Where two spars leave the port end of a drone's pod, a gap remains between their undersides and the belly shell, and water from the hinge outside would run in through it. We need 60 pieces a year that shut this gap. With x outboard from the boat's middle, y aft and z up from the keel line, the 12 mm wide spars stand at y -150 and -30, and their undersides are flat at z 273.15 from x 152 to 169.65. The shoulder that closes the pod's end round them is cut away for this piece from y -168.3 to -11.7, up to the same z 273.15. The curved belly's inner face lies about 5 mm below that, and the belly is cut off at x 169.5. Just beyond, hinge knuckles 15 mm across and 28 mm wide turn about x 178, z 268.5 at the same two stations, and between them a round groove of 6.6 mm radius about that axis must stay free for the pins.

The piece is a filler between a flat and a doubly curved face, so I print it in PA12 and paint it against seepage. A cut strip would need a thick, uneven glue line along the belly.

One strip serves both spars. It runs from y -168 to -12, 12 mm past each spar's side, and from x 150 to 169.5. Its top is flat at z 273, which leaves 0.15 mm for glue under the spars, and its underside follows the belly. There the glue is about 0.3 mm thick, because the 3 mm shell comes out some 0.17 mm thinner where it lies level.

The belly's cut edge would still be open to the wet side, so a lip hangs down over it. The lip is 1.5 mm thick and ends at x 171.15, just short of the pin groove at 171.4. It is 84 mm long, from y -132 to -48, and so stays 4 mm clear of the knuckles on either side. Along the last 36 mm of the strip at each end the belly's edge stays bare, and there the glue under the strip alone keeps the water out.

CAD program (CadQuery, mm):

```python
"""Port sill."""

import math
import cadquery as cq

WALL = 3
BOND = 0.15  # glue line
FIT = 0.5  # between shells that come apart
DRAFT = 0.045  # lean of a formed shell at its seam
POD_SEAM_Z, ROOT_X, ROOT_GAP = 290, 178, 0.5
POD_FULL = (2.15, 3)  # fullness of crown and belly; 2 is an ellipse
POD_ROWS = [(0, -422, 120, 372, 260), (44, -413, 114, 370, 260), (89, -375, 95, 362, 260), (133, -306, 67, 345, 262),
            (ROOT_X - ROOT_GAP, -238, 44, 324, 266)]
SILL_XS, SILL_YS, SILL_Z, SILL_LIP = (150, 169.5), (-168, -12), 273, (1.5, 84)
LATCH_Y = -90
UP = cq.Vector(0, 0, 1)


def between(rows, steps=2):
    """More rows, on smooth curves through the given ones."""
    rows = [[2 * a - b for a, b in zip(rows[0], rows[1])], *rows, [2 * a - b for a, b in zip(rows[-1], rows[-2])]]
    return [[b + t * (c - a + t * (2 * a - 5 * b + 4 * c - d + t * (3 * (b - c) + d - a))) / 2 for a, b, c, d in zip(*rows[k:k + 4])]
            for k in range(len(rows) - 3) for t in (i / steps for i in range(steps))] + [list(rows[-2])]


def oval(start, end, above, below, full, lean=0.0, count=20):
    """Points (along, across) round a section, from its end over the top; both halves lean in by the draft."""
    points = []
    for k in range(2 * count):
        c, s = math.cos(k * math.pi / count), math.sin(k * math.pi / count)
        high, power = (above, full[0]) if k < count else (below, full[1])
        r = (abs(c) ** power + abs(s) ** power) ** (-1 / power)
        points.append(((start + end) / 2 + ((end - start) / 2 - lean * high * r * abs(s)) * r * c, high * r * s))
    return points


def inset(rings, depth):
    """The sections of the surface that lies depth inside a skin, each in its own plane."""
    moved, n = [], len(rings[0])
    rings = [[p * 3 - q * 3 + r for p, q, r in zip(*rings[:3])], *rings, [p * 3 - q * 3 + r for p, q, r in zip(*rings[:-4:-1])]]
    for before, ring, after in zip(rings, rings[1:], rings[2:]):
        middle = (ring[0] + ring[n // 2]) * 0.5
        plane = (ring[0] - middle).cross(ring[n // 4] - middle)
        moved.append([])
        for j, point in enumerate(ring):
            along = after[j] - before[j]
            normal = (UP if j % (n // 2) == 0 else ring[(j + 1) % n] - ring[j - 1]).cross(along).normalized()
            outward = normal - plane * (normal.dot(plane) / plane.dot(plane))
            step = normal * math.copysign(depth, outward.dot(point - middle))
            moved[-1].append(point - step + along * (step.dot(plane) / along.dot(plane)))
    return moved


def arch(ring, side):
    """The upper (1) or lower (-1) half of a section."""
    n = len(ring) // 2
    ring = ring if side > 0 else ring[n:] + ring[:n]
    return cq.Edge.makeSpline(ring[:n + 1], parameters=list(range(n + 1)))


def skin(rings):
    return cq.Solid.makeLoft([cq.Wire.assembleEdges([arch(ring, 1), arch(ring, -1)]) for ring in rings])


def pod_rings():
    rows = between([(-row[0], *row[1:]) for row in POD_ROWS[:0:-1]] + POD_ROWS, 3)
    return [[cq.Vector(x, u, POD_SEAM_Z + v) for u, v in oval(nose, tail, crown - POD_SEAM_Z, POD_SEAM_Z - belly, POD_FULL, DRAFT)]
            for x, nose, tail, crown, belly in rows]


def pod_body(depth):
    return cq.Workplane(obj=skin(inset(pod_rings(), depth)))


def block(xs, ys, zs):
    return (
        cq.Workplane("XY", origin=(xs[0], ys[0], zs[0]))
        .box(xs[1] - xs[0], ys[1] - ys[0], zs[1] - zs[0], centered=False)
    )


def around(middle, width):
    return middle - width / 2, middle + width / 2


def sill():
    """Lies on the belly along the hinge, and shuts the slots in which the spars enter the shoulder. Its lip lies against the belly's routed edge."""
    edge, ys = SILL_XS[1] + BOND, around(LATCH_Y, SILL_LIP[1])
    lip = block((edge, edge + SILL_LIP[0]), ys, (250, SILL_Z)).intersect(pod_body(FIT))
    return (
        block(SILL_XS, SILL_YS, (250, SILL_Z))
        .intersect(pod_body(WALL + BOND))
        .union(block((edge - 1, edge + 1), ys, (SILL_Z - 3, SILL_Z)))
        .union(lip)
    )


result = sill()
```
